A 4 mm lead screw that drives a prosthetic finger needs a plain bearing where it passes the chassis wall. The aluminium wall is 3.5 mm thick with a 6 mm hole. Its front is a milled face, 8.2 mm across at the hole, and a thrust ball bearing seats on its rear. The screw's ground journal is 3.98 mm, and a 5.8 mm collar on the screw stands 0.7 mm in front of the wall, with 0.1 mm of end play wanted. Closing loads go to the ball bearing. When the finger opens against its stop, the collar pushes back toward the wall with up to 143 N. The screw turns at about 1,900 rpm for a second at a time, greased, under a protective glove. 3,200 are needed a year.

The bearing must carry a turning journal and also face a collar under thrust, so one flanged bush does both. Phosphor bronze runs well against the ground steel and is turned and reamed in one chucking, which keeps flange and bore square.

The shank is 6.02 mm for a press fit in the 6 mm hole, with a 0.3 mm lead at its end. At 3.3 mm long it stops 0.2 mm short of the wall's rear face, so it cannot lift the ball bearing off its seat.

The flange is 0.6 mm thick, which leaves the 0.1 mm of end play, and 7.4 mm across, inside the milled face. The collar bears on the ring between 4 and 5.8 mm, 13.9 mm², so 143 N gives about 10 MPa.

The model, in CadQuery:

```python
"""Screw bush. It carries the lead screw, and its flange takes the thrust of opening."""

import cadquery as cq

PRESS = 0.02  # interference of press fits
SCREW_D = 4
SCREW_BUSH_SEAT = 6
SCREW_BUSH_LENGTH = 3.3
SCREW_BUSH_FLANGE_D = 7.4
SCREW_BUSH_FLANGE = 0.6
SCREW_BUSH_SIDE = [(SCREW_BUSH_SEAT - 0.6, -SCREW_BUSH_LENGTH), (SCREW_BUSH_SEAT + PRESS, 0.3 - SCREW_BUSH_LENGTH), (SCREW_BUSH_SEAT + PRESS, 0), (SCREW_BUSH_FLANGE_D, 0)]
profile = [(SCREW_D, -SCREW_BUSH_LENGTH), *SCREW_BUSH_SIDE, (SCREW_BUSH_FLANGE_D, SCREW_BUSH_FLANGE), (SCREW_D, SCREW_BUSH_FLANGE)]

result = (
    cq.Workplane("XZ")
    .polyline([(d / 2, z) for d, z in profile])
    .close()
    .revolve(360, (0, 0), (0, 1))
)
```
